Closes a servo motor's stator and carries the rear bearing, angle sensor and power connector. Datum: stator's end face, z rearward, x toward the connector.
- Stator: 71 across, corners coved; 60 bore, 2.5 deep; 4 mm pin at (16, -31), 6 out. Winding 57 across to z = 8; the coils' live pins in the ring board on it end at z = 10.7, the board's three phase pins at z = 19.1, inside the phase socket.
- Four M4 tie screws, (15, 30.5) and every 90°, seated at z = 28.
- Bearing: 32 x 10 from z = 19, sliding; spring and shim behind it take 2.5.
- Resolver: 36.83 across from z = 35, shoulder at 42.2; clamped by three M3 on 44.6, from 10°.
- Sensor housing: face z = 36, bore 52, two M4 at ±(30.5, 14.5).
- Connector: face x = 38.5, centre y = 21, z = 15.5; M3 at ±9.9; four leads inward.
- Phase socket: seat z = 21.1, M3 at (-11, 25.5), 2.5 peg at (0, 26).
- Temperature probe, 3 mm in a 4 mm silicone sleeve, at (-22.8, 0); M4 earth lug.
- Loads: 64 N radial, 90 N spring.
- 110 °C; 20,000 a year.

So many seats at odd places suit one die casting in A380, with a side core for the power leads' way.

The lands, 59.95 across, and the 32.02 bearing bore are turned together, centred on the rear spigot, so bearing and stator share an axis. The bore runs to z = 31.5, which leaves the 2.5 for spring and shim. A groove in it takes an O-ring that keeps the loose outer race from creeping.

A 3.5 mm wall with a 24 mm hole parts the bearing from the resolver's seat. That seat is 36.85 across and ends at z = 42, so the resolver's shoulder stands 0.2 proud and the clamp bears on it first. The same rim, 51.95 outside, centres the housing.

One corner of the body is filled out to a flat pad for the connector. The leads' way behind it is 19.5 wide and narrows to a 10 mm throat beside the tie screw. Bosses inside carry the phase socket and the earth lug.

The part in CadQuery (millimetres):

```python
"""Rear shield."""

import math
import cadquery as cq

BODY, FLAT, COVE_R, EDGE_R = 71, 41, 6, 1.5  # the coves keep 5.7 from the axes of the M6 bolts in the motor's front flange
DRAFT, CORE_DRAFT, CAST_R, STOCK, CORED_LEAD = 1, 2, 1, 0.5, 9
TIE_AT, BOSS_R = (15, 30.5), 3.8
REGISTER_D, REGISTER_H, REGISTER_PLAY, REGISTER_LEAD_IN, LAND_R = 60, 2.2, 0.05, 0.3, 5
DOWEL_AT = (31, 16)
DOWEL_BOSS_R = 3.6
DOWEL_D = 4
DOWEL_OUT = 6
PITCH = {2.5: 0.45, 3: 0.5, 4: 0.7, 5: 0.8}
CLEAR = {2.5: 2.9, 3: 3.4, 4: 4.5}
LEAD_IN = 0.5
FRONT_LENGTH = 23
SHIELD_BODY = 71.6
ROOM_D, ROOM_DRAFT, ROOM_SPAN = 57.8, 1.5, 65.5
REAR_BEARING = (12, 32, 10, 18.4)
REAR_BEARING_Z = 119
BORE_PLAY = 0.02
SPRING_H = 2
SHIM_T = 0.5
CREEP_GROOVE = (34.5, 2)
SHEET = 0.5
STATOR_SHEETS = 144
END_SHEETS = 5
WALL_H = 10.5
BOARD_T = 1.6
SENSOR_AT = (-22.8, 0)
REAR_LENGTH, REAR_PARTING, REAR_BAND, BAND_STEP = 36, 1.2, 2, 0.4
PAD_X, PAD_FROM, PAD_R = 38.5, 6.5, 2.5
POCKET_Z = 28
POCKET_R = 4.3
REAR_HUB_D, REAR_HUB_Z, LEDGE_Z, REAR_WEB_Z, REAR_HOLE_D = 39, 18, 24.5, 32.5, 24
SPIGOT_D, SPIGOT_H, SPIGOT_PLAY, LEAD_WAY, LEAD_WAY_DEPTH = 52, 6, 0.05, 19.5, 19
THROAT, THROAT_DEPTH = 10, 26  # the lead way goes on through a centring land's boss, beside the tie screw
PAD_POCKET, PAD_POCKET_AT = (11, 9), (29.5, 27.5)
EARTH_R = 24
EARTH_ANGLE = 0
EARTH_Z = 22
EARTH_BOSS_D = 11
EARTH_THREAD = 8.5
PHASE_SOCKET = (16, 6, 10.5)
PHASE_BOSS_D = 6.4
PHASE_THREAD = 7.5
PHASE_SCREW_AT, PHASE_PEG_AT, PHASE_PEG = (-11, 25.5), (0, 26), (2.5, 3)
SENSOR_WAY_D = 3.8
LEAD_WAY_R = 8
LEAD_WAY_DRAFT = 1.5
RESOLVER_D = 36.83
RESOLVER_Z = 135
CLAMP_CIRCLE = 44.6
CLAMP_ANGLE = 10
CLAMP_THREAD = 5.5
HOUSING_SCREW_AT = (30.5, 14.5)
HOUSING_THREAD = 6.5
PLUG_Z = 115.5
PLUG_Y = 21
FOOT_HOLES = 19.8
FOOT_THREAD = 5.8
CORE_Z = FRONT_LENGTH + SHEET * END_SHEETS
TOOTHED = SHEET * STATOR_SHEETS
FORMER_Z = CORE_Z + TOOTHED
REAR_Z = FORMER_Z + SHEET * END_SHEETS
SPRING_FLOOR = REAR_BEARING_Z + REAR_BEARING[2] + SHIM_T + SPRING_H - REAR_Z
CREEP_Z = REAR_BEARING_Z + REAR_BEARING[2] / 2
RING_Z = FORMER_Z + WALL_H
SOCKET_Z = RING_Z + BOARD_T + 1
PHASE_BOSS_Z = SOCKET_Z + PHASE_SOCKET[2] - REAR_Z


def tan(degrees):
    return math.tan(math.radians(degrees))


def turned(point, degrees):
    a = math.radians(degrees)
    return (point[0] * math.cos(a) - point[1] * math.sin(a), point[0] * math.sin(a) + point[1] * math.cos(a))


def four(x, y):
    return [(x, y), (-x, y), (-x, -y), (x, -y)]


TIES = [turned(TIE_AT, 90 * k) for k in range(4)]
REAR_DOWEL = turned(DOWEL_AT, -90)
LANDS = [turned((REGISTER_D / 2, 0), 45 + 90 * k) for k in range(4)]
HOUSING_SCREWS = [HOUSING_SCREW_AT, turned(HOUSING_SCREW_AT, 180)]
CLAMP_SCREWS = [turned((CLAMP_CIRCLE / 2, 0), CLAMP_ANGLE + 120 * k) for k in range(3)]
FOOT_SCREWS = four(FOOT_HOLES / 2, FOOT_HOLES / 2)
EARTH_AT = turned((EARTH_R, 0), EARTH_ANGLE)


def pad_plane(y, z):
    """The face of a connector pad, seen from a piece on the shaft's axis."""
    return cq.Plane((PAD_X, y, z), (0, 0, 1), (1, 0, 0))


def revolved(*points):
    """A section through (radius, z) points, revolved about Z; a third number rounds that corner."""
    section = cq.Sketch().polygon([p[:2] for p in (*points, points[0])])
    for x, y, radius in (p for p in points if len(p) > 2):
        section = section.vertices(cq.selectors.NearestToPointSelector((x, y, 0))).fillet(radius).reset()
    return cq.Workplane("XZ").placeSketch(section).revolve(360, (0, 0, 0), (0, 1, 0))


def placed(tool, points, z=0):
    """Copies of a tool at points on the level z."""
    return cq.Workplane(origin=(0, 0, z)).pushPoints(points).eachpoint(lambda place: tool.val().moved(place), True)


def outline(across, z):
    """The body's section; a smaller one lies evenly inside the stator's."""
    inset = (BODY - across) / 2
    side, flat, cove = across / 2, FLAT / 2 - inset, FLAT / 2 + COVE_R
    quarter = [(side, flat - EDGE_R), (side - EDGE_R, flat), (cove, flat), (flat, cove), (flat, side - EDGE_R), (flat - EDGE_R, side)]
    section = cq.Workplane(origin=(0, 0, z)).moveTo(side, EDGE_R - flat)
    for k in range(4):
        points = [turned(p, 90 * k) for p in quarter]
        for start, end in zip(points[::2], points[1::2]):
            section = section.lineTo(*start).tangentArcPoint(end, relative=False)
    return section.close().val()


def drafted(across, start, end, draft):
    """A length of the body that narrows by its draft."""
    ends = [outline(across, start), outline(across - 2 * abs(end - start) * tan(draft), end)]
    return cq.Workplane(obj=cq.Solid.makeLoft(ends, True))


def room(across, mouth, floor, bosses):
    """The core of a casting: it follows the outside at an even wall, round bosses (places, radius, height of their top)."""
    core = drafted(across, mouth, floor, CORE_DRAFT).faces(">Z").edges().fillet(CAST_R)
    for places, r, top in bosses:
        core = core.cut(placed(cone(r, top, floor), places))
    return core


def cone(r, start, end, draft=CORE_DRAFT):
    """A cone on Z that has radius r at start and widens by its draft toward end."""
    return revolved((0, start), (r, start), (r + abs(end - start) * tan(draft), end), (0, end))


def plan(length, width, r):
    """A rounded rectangle."""
    return cq.Sketch().rect(length, width).vertices().fillet(r).reset()


def drill_depth(d, thread):
    return thread + 3 * PITCH[d]


def tapped(d, thread):
    """A blind tapped hole from z = 0 downward, with its tap drill and point."""
    r, depth = (d - PITCH[d]) / 2, drill_depth(d, thread)
    return revolved((0, 0), (d / 2, 0), (d / 2, -thread), (r, -thread), (r, -depth), (0, -depth - r * tan(20)))


def drilled(d, depth):
    """A blind hole from z = 0 downward, with its chamfer and the drill's point."""
    r = d / 2
    return revolved((0, 0), (r + 0.3, 0), (r, -0.3), (r, -depth), (0, -depth - r * tan(20)))


def upturned(hole, point, z):
    """A hole that goes toward +Z from a face at z."""
    return hole.rotate((0, 0, 0), (1, 0, 0), 180).translate((*point, z))


def lands(tip, face):
    """The stock of a shield's four centring lands, before its room is cored out."""
    stock = placed(cone(LAND_R + 1, tip, face), LANDS).combine()
    return stock.intersect(cone(REGISTER_D / 2 + 0.4, tip, face, 3))


def register_cut(face, way):
    """What the lathe takes off a shield's joint face and its lands; way is the side on which the stator lies."""
    r, tip = (REGISTER_D - REGISTER_PLAY) / 2, face + way * REGISTER_H
    return revolved((0, tip), (r - REGISTER_LEAD_IN, tip), (r, tip - way * REGISTER_LEAD_IN), (r, face), (BODY, face), (BODY, tip + way), (0, tip + way))


def lead_way():
    """What a side core forms in the pad: the way of the power leads, inside the connector's round seal"""
    mouth = cq.Workplane(pad_plane(PLUG_Y, PLUG_Z - REAR_Z)).workplane(offset=1)
    way, throat = (
        mouth.placeSketch(plan(side, side, r)).extrude(-depth - 1, taper=LEAD_WAY_DRAFT).faces("<X").edges().fillet(CAST_R)
        for side, r, depth in ((LEAD_WAY, LEAD_WAY_R, LEAD_WAY_DEPTH), (THROAT, 2.5, THROAT_DEPTH))
    )
    return way.union(throat)


def rear_shield_casting():
    hub, seat = REAR_HUB_D / 2, REAR_BEARING[1] / 2 - 0.3
    band, back, top = REAR_LENGTH - REAR_BAND, REAR_LENGTH + STOCK, REAR_LENGTH + SPIGOT_H + STOCK
    socket, tip = RESOLVER_Z - REAR_Z + STOCK, -STOCK - REGISTER_H
    casting = (
        drafted(SHIELD_BODY, REAR_PARTING, band, DRAFT)
        .union(drafted(SHIELD_BODY - 2 * (band * tan(DRAFT) + BAND_STEP), band, back, 3))
        .union(drafted(SHIELD_BODY - BAND_STEP, REAR_PARTING, -STOCK, 3))
    )
    for inset, end, draft in ((0, band, DRAFT), (BAND_STEP / 2, -STOCK, 3)):  # one cove is filled out to the connector's pad
        length, width = PAD_X + 0.9 - inset, SHIELD_BODY / 2 - PAD_FROM - 2 * inset
        pad = cq.Sketch().rect(length, width).vertices(">X").fillet(PAD_R).reset()
        casting = casting.union(
            cq.Workplane(origin=(length / 2, PAD_FROM + inset + width / 2, REAR_PARTING))
            .placeSketch(pad)
            .extrude(end - REAR_PARTING, taper=draft)
        )
    casting = casting.union(lands(tip, -STOCK))
    # pockets for the heads of the tie screws: a slot beside the pad, notches at the other three
    for k in range(4):
        length, width = 2 * POCKET_R + (5 if k else 0), 16
        casting = casting.cut(
            cq.Workplane(origin=(TIE_AT[0] - POCKET_R + length / 2, TIE_AT[1] - POCKET_R + width / 2, POCKET_Z))
            .placeSketch(plan(length, width, POCKET_R - 1))
            .extrude(REAR_LENGTH - POCKET_Z + 1, taper=-CORE_DRAFT)
            .rotate((0, 0, 0), (0, 0, 1), 90 * k)
        )
    casting = casting.cut(cq.Workplane(origin=(TIE_AT[0], TIE_AT[1] - 3, band)).box(FLAT, FLAT, SPIGOT_H, centered=False))
    # spigot and resolver socket, cored out between the clamp screws; a pocket behind the pad
    middle = CLAMP_CIRCLE / 2
    groove = revolved(
        (middle - 1.8, top), (middle - 1.3, REAR_LENGTH, CAST_R), (middle + 1.3, REAR_LENGTH, CAST_R), (middle + 1.8, top)
    ).cut(placed(cone(2.7, top, REAR_LENGTH, 4), CLAMP_SCREWS))
    casting = (
        casting.union(revolved((0, back), (SPIGOT_D / 2 + 0.6, back), (SPIGOT_D / 2 + 0.3, top), (0, top)))
        .cut(revolved((0, top), (RESOLVER_D / 2 - 0.3, top), (RESOLVER_D / 2 - 0.7, socket, 0.6), (0, socket)))
        .cut(groove)
        .cut(
            cq.Workplane(origin=(*PAD_POCKET_AT, POCKET_Z + 0.5))
            .placeSketch(plan(*PAD_POCKET, 3))
            .extrude(REAR_LENGTH - POCKET_Z, taper=-5)
        )
    )
    # room for the winding head and the leads, with the hub and the bosses for earth and phase socket in it
    bosses = [
        (TIES, BOSS_R, tip),
        ([REAR_DOWEL], DOWEL_BOSS_R, tip),
        (LANDS, LAND_R, tip),
        (TIES, POCKET_R + 3, LEDGE_Z),
        (HOUSING_SCREWS, BOSS_R, LEDGE_Z + 1),
        ([(ROOM_SPAN / 2 - 1, PLUG_Y - FOOT_HOLES / 2 + 0.5)], 3.4, tip),
    ]
    casting = (
        casting.cut(room(ROOM_SPAN, tip, REAR_WEB_Z, bosses))
        .cut(cone(ROOM_D / 2 - (LEDGE_Z - tip) * tan(ROOM_DRAFT), LEDGE_Z, tip, ROOM_DRAFT))
        .union(revolved((0, REAR_WEB_Z + 1), (hub + 2.5, REAR_WEB_Z + 1), (hub + 2.5, REAR_WEB_Z), (hub + 0.6, REAR_WEB_Z, CAST_R), (hub, REAR_HUB_Z), (0, REAR_HUB_Z)))
        .union(placed(cone(EARTH_BOSS_D / 2, EARTH_Z, REAR_WEB_Z + 1, 3), [EARTH_AT]))
        .cut(placed(cone(1.25, EARTH_Z + CORED_LEAD, EARTH_Z), [EARTH_AT]))
    )
    for place, d in ((PHASE_SCREW_AT, PHASE_BOSS_D), (PHASE_PEG_AT, PHASE_BOSS_D - 1)):
        casting = casting.union(placed(cone(d / 2, PHASE_BOSS_Z, REAR_WEB_Z + 1), [place]))
    # cored holes: bearing, tie screws, housing screws, power leads
    return (
        casting.cut(revolved((0, REAR_HUB_Z), (seat, REAR_HUB_Z), (seat - 0.5, SPRING_FLOOR - STOCK, 0.6), (REAR_HOLE_D / 2 + 0.4, SPRING_FLOOR - STOCK), (REAR_HOLE_D / 2, socket), (0, socket)))
        .cut(placed(cone(1.7, 11, -STOCK), TIES))
        .cut(placed(cone(1.7, POCKET_Z - 11, POCKET_Z), TIES))
        .cut(placed(cone(1.25, back - CORED_LEAD, back), HOUSING_SCREWS))
        .cut(lead_way())
    )


seat, spigot, socket = (REAR_BEARING[1] + BORE_PLAY) / 2, (SPIGOT_D - SPIGOT_PLAY) / 2, (RESOLVER_D + BORE_PLAY) / 2
top, floor = REAR_LENGTH + SPIGOT_H, RESOLVER_Z - REAR_Z
shield = (
    rear_shield_casting()
    .cut(register_cut(0, -1))
    .cut(cq.Workplane(origin=(PAD_X, 0, 0)).box(BODY, 2 * BODY, 2 * BODY, centered=(False, True, True)))
)
# bearing seat; rear face, spigot and resolver seat
shield = (
    shield.cut(revolved((0, REAR_HUB_Z), (seat + LEAD_IN, REAR_HUB_Z), (seat, REAR_HUB_Z + LEAD_IN), (seat, SPRING_FLOOR), (0, SPRING_FLOOR)))
    .cut(revolved((0, floor), (socket, floor), (socket, top - LEAD_IN), (socket + LEAD_IN, top), (spigot - LEAD_IN, top), (spigot, top - LEAD_IN), (spigot, REAR_LENGTH),
                  (BODY, REAR_LENGTH), (BODY, top + 1), (0, top + 1)))
    .cut(cq.Workplane(origin=(0, 0, CREEP_Z - REAR_Z)).circle(CREEP_GROOVE[0] / 2).extrude(CREEP_GROOVE[1] / 2, both=True))
    .cut(cq.Workplane().pushPoints(TIES).circle(CLEAR[4] / 2).extrude(REAR_LENGTH))
    .cut(upturned(drilled(DOWEL_D, DOWEL_OUT + 1), REAR_DOWEL, 0))
    .cut(upturned(tapped(3, PHASE_THREAD), PHASE_SCREW_AT, PHASE_BOSS_Z))
    .cut(upturned(drilled(PHASE_PEG[0], PHASE_PEG[1] + 1), PHASE_PEG_AT, PHASE_BOSS_Z))
    .cut(upturned(tapped(4, EARTH_THREAD), EARTH_AT, EARTH_Z))
    .cut(placed(tapped(4, HOUSING_THREAD), HOUSING_SCREWS, REAR_LENGTH))
    .cut(placed(tapped(3, CLAMP_THREAD), CLAMP_SCREWS, top))
    .cut(cq.Workplane(origin=(*SENSOR_AT, REAR_WEB_Z - 2)).circle(SENSOR_WAY_D / 2).extrude(top))
)
foot_hole = tapped(3, FOOT_THREAD).val()
shield = shield.cut(
    cq.Workplane(pad_plane(PLUG_Y, PLUG_Z - REAR_Z))
    .pushPoints(FOOT_SCREWS)
    .eachpoint(lambda place: foot_hole.moved(place), True)
)

result = shield
```
